- Closes a pivot in a clamp and carries one end of its pin. Two places use it, on the jaw and on the base: 60,000 a year if one part serves both.
- Datum: the pivot's centre; x towards the handle.
- Pin: 9.94 mm, projecting 3 mm past the plate's seat, 800 N.
- Jaw: the load acts towards -x. Shoulder: x = -13.5, 13 to 21 mm off the centreline. Stay inside the jaw's faces, which run back at 45° from x = -36.5. The floor is 4 mm from the seat. Wide open, the plate must meet a stop at x = 9.
- Base: the load acts towards +x, onto shoulders at x = 6 that start 13.4 mm off the centreline.
- Held by M4 countersunk screws, flush, at x = -1, y = ±20; the tapped holes lie 0.05 mm nearer the shoulder.
- Indoor use, greased pin.

One outline can serve both places if it bears on its front edge in the jaw and on its back edge on the base. That makes a single blanking die worthwhile. The plate is 3 mm DC01 strip, blackened and oiled, and stays 1 mm clear of the floor.

The pin hole is reamed to 10 mm, and 800 N on about 2.7 mm of pin is 30 MPa. With the back edge at x = 6, only 1 mm of metal would stand behind the hole, so a tongue between the shoulders reaches x = 9. It brings the metal to 4 mm and meets the stop.

The plate is 53 mm wide to carry the screws. Its front corners are cut off by 5.5 mm, as square ones would stick out through the jaw's faces. The screw holes are 4.5 mm, countersunk to 8.4, which leaves a 1 mm land. The offset tapped holes then pull the plate against its shoulder.

The part in CadQuery (millimetres):

```python
"""Pivot plate."""

import cadquery as cq

PIVOT_HOLE = 10
PLATE_T, PLATE_FRONT, PLATE_BACK, PLATE_HALF, PLATE_CUT = 3, 13.5, 6, 26.5, 5.5
TONGUE, TONGUE_TIP, TONGUE_ROOT = 9, 10.5, 12.5
PLATE_R = 1.5
SCREW_AT = [(-1, 20), (-1, -20)]  # from the pivot
SCREW_HOLE = 4.5
COUNTERSINK = 8.4

PLATE_OUTLINE = [(-PLATE_FRONT, PLATE_HALF - PLATE_CUT), (PLATE_CUT - PLATE_FRONT, PLATE_HALF), (PLATE_BACK, PLATE_HALF),
                 (PLATE_BACK, TONGUE_ROOT), (TONGUE, TONGUE_TIP)]

plate = (
    cq.Workplane("XY")
    .polyline(PLATE_OUTLINE + [(x, -y) for x, y in reversed(PLATE_OUTLINE)])
    .close()
    .extrude(PLATE_T)
    .edges("|Z")
    .fillet(PLATE_R)
    .faces(">Z")
    .workplane(origin=(0, 0, PLATE_T))
    .hole(PIVOT_HOLE)
    .pushPoints(SCREW_AT)
    .cskHole(SCREW_HOLE, COUNTERSINK, 90)
)

result = plate
```
